An 80 ml water tank in a robot vacuum is open at the top and has to be closed for good, because it sits beside electronics and is shaken on every door sill. The tank is ABS, 46 by 47 mm outside with 7 mm corners and walls 2 mm thick. An overflow pipe inside it, which is also its vent, ends 2 mm below the rim and must stay open. The robot's deck lies 6 mm above the rim, but a magnet's boss, 9.4 mm across, hangs 2.5 mm below it near the tank's middle and so ends 3.5 mm above the rim. Each of 50,000 robots a year takes one.

The joint is never opened, so I weld it; that leaves no seal to age and no screws. Welding wants the same plastic on both sides, hence ABS, injection moulded.

The lid is a flat plate 2 mm thick with the tank's own outline, so the whole 2 mm wall is there to weld to, and 4 mm remain up to the deck and 1.5 mm up to the magnet's boss. Under it a rim 1.3 mm thick and 2 mm deep drops inside the walls with 0.1 mm of play. It centres the lid during welding and keeps melt from running into the tank.

A flat face on the flat top of the wall can't be relied on to weld watertight, as nothing is there to melt first. So the plate has a ridge of triangular section for ultrasonic welding, 0.6 mm wide and 0.5 mm high, all round its underside along the middle of the tank's wall. Its section of 0.15 mm² melts to a film of about 0.08 mm over the 2 mm wall, and the gaps above the lid can spare that.

Inside that rim the underside is plain. The overflow pipe's mouth so keeps its full 2 mm of height, through which air and surplus water pass.

CAD program (build123d, mm):

```python
"""Water tank lid, drawn in its place in the robot: the tank's rim is at z = 80, and x and y count from the robot's centre."""

from build123d import *

DRAFT = 0.6
THIN = 2
CISTERN = (-133, -87, 41, 88)
CISTERN_TOP = 80
RIDGE = (0.6, 0.5)  # width and height of the ridge that melts in welding


def rect(u0, u1, v0, v1, r=0):
    with BuildSketch() as s:
        with Locations(((u0 + u1) / 2, (v0 + v1) / 2)):
            RectangleRounded(abs(u1 - u0), abs(v1 - v0), r) if r else Rectangle(abs(u1 - u0), abs(v1 - v0))
    return s.sketch


def shape(*sketches, less=(), within=None):
    with BuildSketch() as s:
        add(list(sketches))
        if less:
            add(list(less), mode=Mode.SUBTRACT)
        if within:
            add(within, mode=Mode.INTERSECT)
    return s.sketch


def prism(sketch, a, b, axis="z", draft=DRAFT):
    """The sketch, laid across the axis at a and drawn in by the draft on its way to b. Across x it reads (y, z), across y (x, z)."""
    plane, sign = {"z": (Plane.XY, 1), "x": (Plane.YZ, 1), "y": (Plane.XZ, -1)}[axis]
    way = (0, 0, abs(b - a))
    solids = [Solid.extrude_taper(f, way, draft) if draft else Solid.extrude(f, way) for f in sketch.faces()]
    return [plane.offset(sign * a).location * (s if sign * (b - a) > 0 else s.mirror(Plane.XY)) for s in solids]


def pad(sketches, a, b, axis="z", draft=DRAFT, mode=Mode.ADD):
    """Extrudes one sketch, or a list of them, from its root a to its tip b."""
    add([s for k in (sketches if isinstance(sketches, list) else [sketches]) for s in prism(k, a, b, axis, draft)], mode=mode)


def block(sketches, a, b, axis="z", mode=Mode.ADD):
    pad(sketches, a, b, axis, 0, mode)


def cistern_outline(inset):
    x0, x1, y0, y1 = CISTERN
    return rect(x0 + inset, x1 - inset, y0 + inset, y1 - inset, 7 - inset)


with BuildPart() as p:
    # The ridge stands over the middle of the tank's wall. It is drawn unmelted, and so reaches into the wall; its tip is a flat of 0.02
    pad(cistern_outline(THIN / 2 - RIDGE[0] / 2), CISTERN_TOP, CISTERN_TOP - RIDGE[1], draft=30)
    pad(cistern_outline(THIN / 2 + 0.01), CISTERN_TOP - RIDGE[1], CISTERN_TOP, draft=30, mode=Mode.SUBTRACT)
    # The plate, and the rim that centres it
    block(cistern_outline(0), CISTERN_TOP, CISTERN_TOP + THIN)
    block(shape(cistern_outline(THIN + 0.1), less=[cistern_outline(THIN + 1.4)]), CISTERN_TOP, CISTERN_TOP - 2)

result = p.part
```
